- Closes the lower opening at the back of a robot's cast base, and carries the encoders' battery and its small circuit board on its inner side.
- Datum: centre of the four M4 threads in the casting, at ±52 mm across and ±32 mm up.
- Opening: 91 mm wide, from 37.5 below to 35.5 above the datum.
- A foam gasket, squeezed to 2 mm, lies between casting and cover.
- Battery pack, 60 g: two M3 inserts at ±32 across, 18 below.
- Board: four M3 spacers at ±31 across, 4 and 30 above.
- Room: 60 mm to each side, 47 down. Another panel starts 46 mm above.
- Indoors, coolant mist. The battery is changed on site.
- 500 a year.

The cover has to press foam all round an opening and bring the battery out with it. A flat plate does both, so I laser-cut it from 2 mm DC01 steel and powder coat it against the mist. There is no bend and no tool to pay for.

It measures 116 × 88 mm with 5 mm corners. That overlaps the opening by 12.5 mm at the sides, where the screws sit, by 6.5 mm below and by 8.5 mm above. The top edge stays 2 mm clear of the next panel.

Four 4.5 mm holes take the M4 screws. Six 3.4 mm holes take M3 screws from outside into pack and spacers. Undoing the four outer screws therefore frees cover, cells and board as one unit.

The part in build123d (millimetres):

```python
"""Battery cover."""

import math
from build123d import *

CLEAR = {3: 3.4, 4: 4.5, 5: 5.5, 6: 6.6, 8: 9, 10: 11}
BOX_SCREWS = 104
PANEL_W = 116
PANEL_T = 2
BATTERY_PANEL = (106, 194)
BATTERY_BOARD = (70, 34)
BOARD_EDGE = 4
CUT = Mode.SUBTRACT
HANGING = (Align.CENTER, Align.CENTER, Align.MAX)


def both_sides(*points):
    return [(x, side * y) for x, y in points for side in (1, -1)]


def four(x, y):
    return both_sides((x, y), (-x, y))


def up(points, z):
    """Places on a face that looks up: a hole or a screw there runs along -z."""
    return [Pos(x, y, z) for x, y in points]


def outline(*corners):
    """A flat face through corners (x, y), or (x, y, radius) where they are rounded."""
    spots, turns = [Vector(c[0], c[1]) for c in corners], []
    for k, (corner, spot) in enumerate(zip(corners, spots)):
        radius = corner[2] if len(corner) > 2 else 0
        back, on = ((spots[j % len(spots)] - spot).normalized() for j in (k - 1, k + 1))
        half = math.radians(back.get_angle(on)) / 2
        run = radius / math.tan(half)
        turns.append([spot + back * run, spot + (back + on).normalized() * (radius / math.sin(half) - radius), spot + on * run] if radius else [spot])
    edges = []
    for turn, following in zip(turns, turns[1:] + turns[:1]):
        if len(turn) == 3:
            edges.append(Edge.make_three_point_arc(*turn))
        if (following[0] - turn[-1]).length > 1e-6:
            edges.append(Edge.make_line(turn[-1], following[0]))
    return Face(Wire(edges))


def oblong(x0, x1, y0, y1, radius=0):
    return outline((x0, y0, radius), (x1, y0, radius), (x1, y1, radius), (x0, y1, radius))


def centred(length, width, radius=0):
    return oblong(-length / 2, length / 2, -width / 2, width / 2, radius)


def slab(face, z0, z1, mode=Mode.ADD, plane=Plane.XY):
    return extrude(plane.offset(z0) * face, amount=z1 - z0, dir=plane.z_dir, mode=mode)


def hole(places, diameter, depth):
    with Locations(*places):
        Cylinder(diameter / 2, depth, align=HANGING, mode=CUT)


def board_holes(board):
    return four(board[0] / 2 - BOARD_EDGE, board[1] / 2 - BOARD_EDGE)


def shifted(points, x, y=0):
    return [(px + x, py + y) for px, py in points]


def panel_holes(panel):
    return four(BOX_SCREWS / 2, (panel[1] - panel[0]) / 2 - 12)


PACK_Y, BATTERY_BOARD_Y = -18, 17
PACK_HOLES = [(-32, PACK_Y), (32, PACK_Y)]

with BuildPart() as panel:
    slab(centred(PANEL_W, BATTERY_PANEL[1] - BATTERY_PANEL[0], 5), 0, PANEL_T)
    hole(up(panel_holes(BATTERY_PANEL), PANEL_T), CLEAR[4], PANEL_T)
    hole(up([*PACK_HOLES, *shifted(board_holes(BATTERY_BOARD), 0, BATTERY_BOARD_Y)], PANEL_T), CLEAR[3], PANEL_T)

result = panel.part
```
